A ground motor shaft must reach the customer without nicks or rust from fingers. Design a push-on protector for it, 20,000 a year.

Datum: the motor's mounting face is z = 0 and the shaft points to +z. The shaft end is 9 mm in diameter and 20 mm long, with a 0.5 mm chamfer at its tip. At z = 0 it steps up to 12 mm. A later version of the motor will carry a key 3 mm wide and 12 mm long, from z = 4 to 16, whose top stands 5.7 mm from the axis. The same protector should fit both versions.

It has to stay on when the motor is turned over in its carton, and come off by hand without scratching the seat. The carton leaves 10 mm beyond the shaft's tip.

LDPE is soft enough not to mark a ground seat and to slip off the mould's core along small ribs that have no draft. So the protector is a moulded thimble, with a wall of about 1 mm and 0.5° of draft.

It runs from z = 2 to z = 25. The gap at the root leaves 2 mm to the 12 mm step. Nothing stops the sleeve there, but if it is pushed further its soft mouth only comes to rest on the step. The closed nose covers the tip and its centre thread.

Three ribs grip the plain shaft. Each bites 0.17 mm, evenly over the last 13 mm before the chamfer. They start as a taper near the mouth, so the sleeve slides on easily.

A hollow ridge along one side makes room for the key. Inside it is 3.2 mm wide at the mouth and its roof is 6.0 mm from the axis. Draft narrows it to about 2.9 mm at the key's far end, where the soft wall gives. The ribs stand clear of this channel.

The part in CadQuery (millimetres):

```python
"""Shaft sleeve. It fits the keyed shaft too, and grips the shaft's end with three ribs."""

from math import radians, tan
import cadquery as cq

EDGE = 0.5  # the chamfer at the shaft's tip
SHAFT_D = 9
SHAFT_L = 20
SLEEVE_D, SLEEVE_FROM, SLEEVE_TO, SLEEVE_WALL = 11.6, 2, 25, 1.2
RIDGE_W = 5.2
RIDGE_R = 7.1
RIDGE_TO = 23.5
GRIP_RIBS, GRIP_OUT, GRIP_PLAY = 3, 0.5, 0.12  # ribs inside, their axes off the gripped face, and the play between them
SLEEVE_BITE = 0.17
SLEEVE_GRIP = 13
MOULD_DRAFT = 0.5


def slope(angle):
    return tan(radians(angle))


def turned(points):
    """The solid that an outline of (r, z) sweeps about Z."""
    return cq.Workplane("XZ").polyline(points).close().revolve(360, (0, 0, 0), (0, 1, 0))


def grip_ribs(r, bite, start, full, top):
    """Ribs that rise out of the wall from z = start, and from z = full to top bite evenly into a round of radius r."""
    rib = turned([(0, start), (0.1, start), (GRIP_OUT + bite, full), (GRIP_OUT + bite, top), (0, top)]).val()
    return (
        cq.Workplane("XY")
        .polarArray(r + GRIP_OUT, 30, 360, GRIP_RIBS)
        .eachpoint(lambda loc: rib.moved(loc), useLocalCoordinates=True)
    )


def sleeve_form(r, ridge_r, ridge_w, tip, ridge_tip, nose):
    """A drafted thimble with a channel for a key along +Y; r and the ridge are given at the mouth."""
    lean = slope(MOULD_DRAFT)
    narrow = (tip - SLEEVE_FROM) * lean
    ridge = (
        cq.Workplane("XZ")
        .polyline([
            (-ridge_w / 2, SLEEVE_FROM),
            (ridge_w / 2, SLEEVE_FROM),
            (ridge_w / 2 - narrow, ridge_tip),
            (narrow - ridge_w / 2, ridge_tip),
        ])
        .close()
        .extrude(-ridge_r - 1)
        .edges("|Y").edges(">Z")
        .fillet(ridge_w / 2 - narrow - 0.1)
        .intersect(turned([(0, SLEEVE_FROM), (ridge_r, SLEEVE_FROM), (ridge_r - narrow, tip), (0, tip)]))
    )
    thimble = (
        turned([(0, SLEEVE_FROM), (r, SLEEVE_FROM), (r - narrow, tip), (0, tip)])
        .faces(">Z").edges()
        .fillet(nose)
    )
    return ridge.union(thimble)


def sleeve_outside():
    return sleeve_form(SLEEVE_D / 2, RIDGE_R, RIDGE_W, SLEEVE_TO, RIDGE_TO, 2.5)


def sleeve_inside():
    mouth = SHAFT_D / 2 + GRIP_PLAY + (SHAFT_L - EDGE - SLEEVE_FROM) * slope(MOULD_DRAFT)
    inside = sleeve_form(mouth, RIDGE_R - 1.1, RIDGE_W - 2, SLEEVE_TO - SLEEVE_WALL, RIDGE_TO - 1.1, 1.3)
    return inside.cut(grip_ribs(SHAFT_D / 2, SLEEVE_BITE, SLEEVE_FROM + 2, SHAFT_L - EDGE - SLEEVE_GRIP, SLEEVE_TO))


result = sleeve_outside().cut(sleeve_inside())
```
